A two-armed fork holds a 64 kg satellite above a rolling stand. This part is one of its level arms.

- Datum: the stand's vertical swivel axis. The arm's centreline is level, 526 mm above the floor.
- Inner neighbour: a vertical steel hub tube, 73 mm outside diameter, on the datum axis.
- Outer neighbour: a vertical steel upright of 42 mm pipe with a 3.5 mm wall, its axis 378 mm from the datum. It starts at the arm's centreline, with its lower end cut at 45°.
- A gusset 6.35 mm thick runs under the arm for 165 mm from the hub. Another fills the inside corner for 72 mm.
- Load: 360 N down at the upright, with 145 N·m of twist about the arm's centreline.
- Dry indoor workshop.
- Four a year.

The arm must join a round hub to a mitred upright, and carry bending and twist together. A round tube does both, so I take 42 × 3.5 mm pipe in S235, which welds readily to its steel neighbours.

Bending at the hub's face is 360 N × 0.34 m = 123 N·m. Over a section modulus of 3,770 mm³ that is 33 MPa. The twist adds 145,000 / 7,530 = 19 MPa of shear. Both are low for this steel, even before the gussets help.

Strength would allow a thinner pipe. Using the upright's own size makes the two walls meet all round the mitre, which gives the welder an even seam.

The pipe is sawn at 45° at 378 mm. The inner end is coped to the hub's 73 mm diameter, so it sits against the tube without a wide gap to fill. There are no holes or machined faces.

The model, in build123d:

```python
"""Fork bar."""

from build123d import *

POST_D = 73
PIPE_D, PIPE_WALL = 42, 3.5
FORK_HALF = 378
end = FORK_HALF
coped = True
mitre = 1

with BuildPart() as piece:
    with BuildSketch(Plane.YZ.offset(-PIPE_D)):
        Circle(PIPE_D / 2)
        Circle(PIPE_D / 2 - PIPE_WALL, mode=Mode.SUBTRACT)
    extrude(amount=end + 2 * PIPE_D)
    split(bisect_by=Plane((end, 0, 0), z_dir=(-1, 0, -mitre)))
    split(bisect_by=Plane((0, 0, 0), z_dir=(1, 0, 0 if coped else -1)))
    if coped:
        Cylinder(POST_D / 2, 2 * PIPE_D, mode=Mode.SUBTRACT)

result = piece.part
```
